This beam closes the frame of a tabletop pen plotter at the front and, as the same part, at the rear: 4,000 a year. From the middle of its length and section (x along, y front to back, z up), M4 screws pass through it in y into side beams 8 mm thick at x ±248, z ±8, and into guide rods at x ±216, z +8. Other M4 screws sit on the faces' centre lines: on top, shaft brackets 24 mm deep at x −243, −227, 222 and 238 and a switch plate at 171 and 179; below, a motor mount at 209 and 241; in front, a controller plate at 45 and 125. Nylon snap rivets hold two circuit boards on the front wall, in holes at x 152, z ±8, and at x 168 and 184, z −8. A belt pulls a bracket with 96 N in y, 14 mm above the top face. Builders will add M4 parts of their own. It is used indoors and may weigh 0.4 kg.

A 24 mm square matches the brackets' depth, and 504 mm covers the side beams. Solid aluminium would weigh 0.78 kg. An extruded section with four corner cells, a 7 mm core and 1.2 mm outer walls has about 236 mm² of metal and weighs 0.32 kg.

Each face has a slot 3.3 mm wide between ribs. The ribs lie at the pitch of M4, half a pitch apart on the two walls, so a screw bites anywhere along the beam, except where the front-to-back holes cross the top and bottom slots. They cut the ribs away there from 2 mm deep down to the floor, so builders' screws in these two slots must keep 5 mm from the middle of any such hole. The belt tilts a bracket with 96 × 14 = 1,344 N mm. Over half its depth that lifts its two screws with 112 N. At all the places listed on the faces' centre lines the hole therefore goes on through the slot's 2.5 mm floor, where the thread is whole.

Twenty pairs of 4.1 mm holes run front to back at z ±8. The upper one at x 168 takes no through screw: the switch plate's screw at 171 crosses it 3 mm away, and two M4 screws need 4 mm. Their screws bear on the 1.2 mm walls, so they must not be overtightened. The beam is sawn, drilled, tapped and anodised.

CAD program (FreeCAD, mm):

```python
"""End beam."""

import math
import FreeCAD as App
import Part
from FreeCAD import Vector

GRID = 8                      # hole pitch in plates and brackets
BEAM_PITCH = 2 * GRID         # hole pitch along a beam
HOLE = 4.1                    # grid hole for M4
M4 = 4
M4_PITCH = 0.7
M4_CORE = M4 - M4_PITCH
WIDE = 24
WALL = 1.2                    # wall of the extrusions
EDGE_R = 0.5
SLOT_W, SLOT_D = M4_CORE, 6.5  # width between the ribs, which take an M4 screw; the 6.5 only sets the cells' cut corners, as the slots here are 6 deep
RIB_H = 0.45
CELL_IN, CELL_OUT = SLOT_W / 2 + RIB_H + WALL, WIDE / 2 - WALL
CORE_D, CORE_WALL = 7, 2.5    # middle bore of the square beam, and the floor of its slots
END_BEAM_L = 504
END_BEAM_HOLES = [side * x for side in (-1, 1) for x in (8, 72, 88, *range(152, 249, BEAM_PITCH))]
SWITCH_SLOTS = (5, 13)
CARRIER_W = 88
U_X = {-1: -235, 1: 230}                        # middles of the shaft brackets, 17 and 22 from the ends of the beam
Y_SWITCH_X = 166                                # slotted end of the switch plate
MOUNT_X = 257
MOUNT_SCREWS = (MOUNT_X - 3 * BEAM_PITCH, MOUNT_X - BEAM_PITCH)
CARRIER_X = 85
CARRIER_SCREW = CARRIER_W / 2 - GRID / 2
Y_SWITCH_SCREWS = [Y_SWITCH_X + u for u in SWITCH_SLOTS]
END_BEAM_TOP = sorted([x + d for x in U_X.values() for d in (-GRID, GRID)] + Y_SWITCH_SCREWS)
END_BEAM_BOTTOM = list(MOUNT_SCREWS)
END_BEAM_FRONT = [CARRIER_X - CARRIER_SCREW, CARRIER_X + CARRIER_SCREW]
UP, DOWN, FORE = 0, 180, 90   # turns about the x axis, from +z


def prism(points, length):
    """Closed outline in XY, extruded along +z."""
    corners = [Vector(x, y, 0) for x, y in points]
    return Part.Face(Part.makePolygon(corners + corners[:1])).extrude(Vector(0, 0, length))


def screw_slot(face, depth):
    """Open toward +y at y = face. The ribs of its two walls lie half a pitch apart, like the two sides of a thread."""
    flank = RIB_H * math.tan(math.radians(30))
    left, right = [[(side * (SLOT_W / 2 + rise), face - (k + lead) * M4_PITCH + along)
                    for k in range(int((depth - flank) / M4_PITCH - lead) + 1) for rise, along in ((0, flank), (RIB_H, 0), (0, -flank))]
                   for side, lead in ((-1, 1), (1, 1.5))]
    return [(-SLOT_W / 2, face), *left, (-SLOT_W / 2, face - depth), (SLOT_W / 2, face - depth), *right[::-1], (SLOT_W / 2, face)]


def square_beam(length):
    """24 x 24: four screw slots and four corner cells round a bored core."""
    slot = prism(screw_slot(WIDE / 2, WIDE / 2 - CORE_D / 2 - CORE_WALL), length)
    web = WIDE / 2 - SLOT_D
    cell = prism([(CELL_IN, web), (web, CELL_IN), (CELL_OUT, CELL_IN), (CELL_OUT, CELL_OUT), (CELL_IN, CELL_OUT)], length)
    block = Part.makeBox(WIDE, WIDE, length, Vector(-WIDE / 2, -WIDE / 2, 0))
    block = block.makeFillet(EDGE_R, [e for e in block.Edges if e.Length > 2 * WIDE])
    voids = [Part.makeCylinder(CORE_D / 2, length)]
    for angle in (0, 90, 180, 270):
        voids += [s.rotated(Vector(0, 0, 0), Vector(0, 0, 1), angle) for s in (slot, cell)]
    return block.cut(voids)


# drawn along z, then laid along x with its y side up
beam = square_beam(END_BEAM_L)
beam.Placement = App.Placement(Vector(-END_BEAM_L / 2, 0, 0), App.Rotation(Vector(1, 1, 1), 120))

beam = beam.cut([Part.makeCylinder(HOLE / 2, WIDE, Vector(x, -WIDE / 2, z), Vector(0, 1, 0))
                 for x in END_BEAM_HOLES for z in (-GRID, GRID)])
for face, screws in ((UP, END_BEAM_TOP), (DOWN, END_BEAM_BOTTOM), (FORE, END_BEAM_FRONT)):
    beam = beam.cut([Part.makeCylinder(M4 / 2, WIDE / 2, Vector(x, 0, 0)).rotated(Vector(0, 0, 0), Vector(1, 0, 0), face)
                     for x in screws])

result = beam
Part.show(result)
```
